In a guard, the forearms take the blows. This is the outer one of two shells round a boxing robot's forearm.

Datum: centre of the forearm drive's output; x toward the fist, y outward. The shells meet at y 0.
- Metal frame inside: radius 32.8 from x 1 to 58, then tapering to 30.5 at x 74.
- Screws, 2.9 mm tapping, come from the inner shell. At x -9, z ±24 its posts end at y 0. At x 79, z ±21 the frame's lugs lie between, up to y 2.
- Elbow: a tube of radius 16.5 on the axis, which doesn't turn with the shell. The rest of the elbow ends at x -39.
- Fist: starts at x 113. A groove in its back, to be filled, is 34.3 wide at the start and narrows to a round end of radius 9.7 about x 134. Its floor lies at radius 20.5.
- Inner shell: its gate leaves a scar on its +z rim at x 20, which needs a notch 12 long and 0.7 deep in this shell's rim. It has such a notch itself at x 40, for this shell's gate. On the other arm, frame and inner shell are turned over too.

Stay within radius 45. The same part should fit both arms: 800 a year.

Blows and 800 pieces a year lead to PC-ABS, injection moulded, with a 2 mm wall.

The frame sets the girth. With 0.4 mm of air over its 32.8 and the wall, the outside is 35.2 at the drive's output and swells to 36.6 further on. Toward the elbow it tapers to 21. That leaves an inner radius of 19, so the still tube of 16.5 clears by 2.5 mm. Half a spindle has no undercut when it draws along y.

Four cored posts take the screws. The rear pair ends at y 0, against the other shell's posts. The front pair ends at y 2, so that the screws clamp the frame's lugs and fix the shell along the arm.

At the front the shell runs on as a tongue to x 143, with 0.4 to 0.5 mm of air round it in the fist's groove: at y 0 its outline is 0.7 mm smaller, and its draft widens it outward. Its inside stays more than 1 mm off the groove's floor. Tongue and posts are symmetrical above and below, so turned over it fits the other arm. Only the notch for the inner shell's gate scar lies on one rim; that shell turns over too, so notch and scar still meet.

CAD program (CadQuery, mm):

```python
"""Outer forearm shell."""

import math
import cadquery as cq

FOREARM = ((-38, 21), (-24, 27.5), (0, 35.2), (28, 36.6), (60, 35.2), (86, 31), (113, 25))  # a spindle: place along it from the roll output, and radius
WALL = 2
PIN_DRAFT = 0.6
FAR = 300
GATE_NOTCH = (12, 0.7)  # this rim stands back from the scar of the inner shell's gate, so long and so deep


def pear(a, ra, b, rb):
    """Two circles and their common tangents."""
    spread = math.acos((ra - rb) / (b - a))
    on = lambda centre, r, angle: (centre + r * math.cos(angle), r * math.sin(angle))
    return (
        cq.Workplane(cq.Plane((0, 0, 0), (1, 0, 0), (0, 1, 0)))
        .moveTo(*on(a, ra, spread))
        .threePointArc((a - ra, 0), on(a, ra, -spread))
        .lineTo(*on(b, rb, -spread))
        .threePointArc((b + rb, 0), on(b, rb, spread))
        .close()
    )


def screw_post(d=3.5):
    """A cored post of a moulding, for a tapping screw."""
    core = 0.4 * d
    return (
        cq.Workplane("XY")
        .polyline([(core, 0), (core + 1.8, 0), (core + 2.7, 90), (core - 0.9, 90)])
        .close()
        .revolve(360, (0, 0, 0), (0, 1, 0))
    )


LUG = (4, 26, 86, 104)
FOREARM_SCREWS = ((-9, 24, 0), (79, 21, LUG[0] / 2))  # x, z to both sides, and where the shells' posts end
FOREARM_GATES = {1: 20, -1: 40}  # x on the upper rim of the inner and the outer shell
CUFF, CUFF_TONGUE = FOREARM[-1][0], (17, 21, 9)  # the outer shell runs out on the back of the fist: half width, distance and radius of the tip


def spindle(wall=0):
    """The forearm's outside, or the room in it; it runs on under the tongue."""
    end = CUFF + sum(CUFF_TONGUE[1:]) + 2
    spots = [(x, r - wall) for x, r in (*FOREARM, (end, FOREARM[-1][1] + 2))]
    return (
        cq.Workplane("XY")
        .moveTo(*spots[0])
        .spline(spots[1:], includeCurrent=True)
        .lineTo(end + wall, 0)
        .lineTo(spots[0][0] - wall, 0)
        .close()
        .revolve(360, (0, 0, 0), (1, 0, 0))
        .rotate((0, 0, 0), (1, 0, 0), 180)
    )


def beyond(x, s, lean=0.6):
    """All that lies past a leaning end face at x."""
    return (
        cq.Workplane("XY")
        .polyline([(x, -1), (x - s * lean, 40), (x + s * FAR, 40), (x + s * FAR, -1)])
        .close()
        .extrude(FAR, both=True)
    )


# the half of the spindle above the parting plane
outside = (
    spindle()
    .cut(cq.Workplane("XY").box(2 * FAR, FAR, 2 * FAR).translate((0, -FAR / 2, 0)))
    .cut(beyond(FOREARM[0][0] + 0.1, -1))
)

# the room in it, with the notch at the gate and the space around the tongue
long, deep = GATE_NOTCH
notch = (
    cq.Workplane("XY")
    .box(long, 2 * deep, FAR, centered=(True, True, False))
    .translate((FOREARM_GATES[1], 0, 0))
)
wide, far, tip = CUFF_TONGUE
cuff_tongue = pear(CUFF - 4, wide, CUFF + far, tip).extrude(40, taper=-PIN_DRAFT)
room = spindle(WALL).union(notch).union(beyond(CUFF - 0.5, 1, -0.6).cut(cuff_tongue))

# the screw posts stand in the room
for x, z, y in FOREARM_SCREWS:
    for s in (1, -1):
        room = room.cut(screw_post(2.9).translate((x, y, s * z)))

result = outside.cut(room)
```
